Two camera housings, one at each side of a column, tilt together on this shaft through 95° each way, and one is needed for each of 120 robots a year. Along the axis from the column's middle, a gear motor's 22 mm hollow output covers -25 to +15 mm with an M5 set screw at -20 mm, 20 mm bearings sit at 50 to 57 mm on both sides, lip seals for 20 mm run at 65 to 72 mm, and the housings' 20 mm bores cover 73 to 100 mm, each held by two opposed screws with 4 mm points at 91 mm, a quarter turn from the motor's set screw. With the cameras level, that set screw and the leads come from below. Two 4 mm camera leads must enter inside the column between the motor and the right bearing and leave through the ends; the motor gives up to 24 N m, all of it to one housing if that one is blocked. The ends lie dry inside the housings, whose bores are bedded on the shaft in sealant; rain and hose spray reach the shaft only between seal and housing, at 72 to 73 mm.

The leads decide the form: a hollow shaft, turned from 304 tube, with a 13 mm bore and 200 mm long.

The middle is 21.97 mm across, to slide into the motor's output. It steps down to 20 mm at 50 mm on each side, so the two shoulders locate the shaft between the bearings. Outside the bearings it is 19.97 mm, so that bearings, seals and housings slide on easily.

A slot 11 mm wide and 30 mm long, from 17 to 47 mm, lets the leads in between motor and bearing. Only the right housing's torque crosses it. If that housing is blocked, it is the full 24 N m, and the opened section sees about 83 MPa in shear. 304 yields at about 120 MPa in shear, so the section holds with 1.4 in hand.

A small flat at -20 mm takes the motor's set screw, so that its mark can't jam the shaft in the output. Cross holes of 4.1 mm at 91 mm take the screws' points. The housings are thus locked to the shaft by shape.

In the motor's output, the shaft is locked so only once the motor has a dog-point screw. With the flat alone, 24 N m put 2.4 kN on it, about all that a hard, fully tightened M5 set screw holds, and a knock can turn the shaft and spoil the aim. So a 3.6 mm hole runs from the flat through the wall at -20 mm, and the camera head's designer is asked to give the motor an M5 x 8 dog-point screw of hardened steel. Its 3.5 mm point takes the 2.4 kN at 250 MPa in shear and ends 1 mm short of the bore with the leads. Its shoulder, tightened against the flat, takes up the point's play in the hole.

The model, in FreeCAD:

```python
"""Tilt shaft."""

import FreeCAD as App
import Part
from FreeCAD import Vector

CUP_IN = 50
DOG_Y = 91
TILT_SHAFT_Y = 100


def section(*corners):
    """Half a turned piece, through corners (diameter, z) or (diameter, z, chamfer)."""
    points, edge = [Vector(0, c[0] / 2, c[1]) for c in corners], []
    for k, corner in enumerate(corners):
        near = (points[k - 1], points[(k + 1) % len(points)])
        edge += [points[k] + (q - points[k]).normalize() * corner[2] for q in near] if len(corner) > 2 else [points[k]]
    return Part.Face(Part.makePolygon(edge + edge[:1]))


def keyseat(y, z, width, length, depth):
    """A slot along z, sunk from y towards the axis."""
    r = width / 2
    low, high = z - length / 2 + r, z + length / 2 - r
    a, b = Vector(-r, y, low), Vector(r, y, low)
    c, d = Vector(r, y, high), Vector(-r, y, high)
    seat = Part.Wire([
        Part.Arc(a, Vector(0, y, low - r), b).toShape(),
        Part.LineSegment(b, c).toShape(),
        Part.Arc(c, Vector(0, y, high + r), d).toShape(),
        Part.LineSegment(d, a).toShape(),
    ])
    return Part.Face(seat).extrude(Vector(0, depth, 0))


def make_tilt_shaft():
    half = [(13, TILT_SHAFT_Y, 0.5), (19.97, TILT_SHAFT_Y, 0.5), (19.97, CUP_IN + 8), (20, CUP_IN + 7), (20, CUP_IN), (21.97, CUP_IN, 0.3)]
    profile = section(*[(c[0], -c[1], *c[2:]) for c in half], *half[::-1])
    shaft = profile.revolve(Vector(0, 0, 0), Vector(0, 0, 1), 360)
    # flat for the servo's set screw
    shaft = shaft.cut(Part.makeBox(10, 10, 10, Vector(-5, -20, -25)))
    # for that screw's dog point, through one wall
    shaft = shaft.cut(Part.makeCylinder(3.6 / 2, 6, Vector(0, -11, -20), Vector(0, 1, 0)))
    # for the dog points that hold the housings
    for s in (-1, 1):
        shaft = shaft.cut(Part.makeCylinder(4.1 / 2, 20, Vector(10, 0, s * DOG_Y), Vector(-1, 0, 0)))
    shaft = shaft.cut(keyseat(-11, 32, 11, 30, 8))  # cable window
    return shaft.removeSplitter()


result = make_tilt_shaft()
Part.show(result)
```
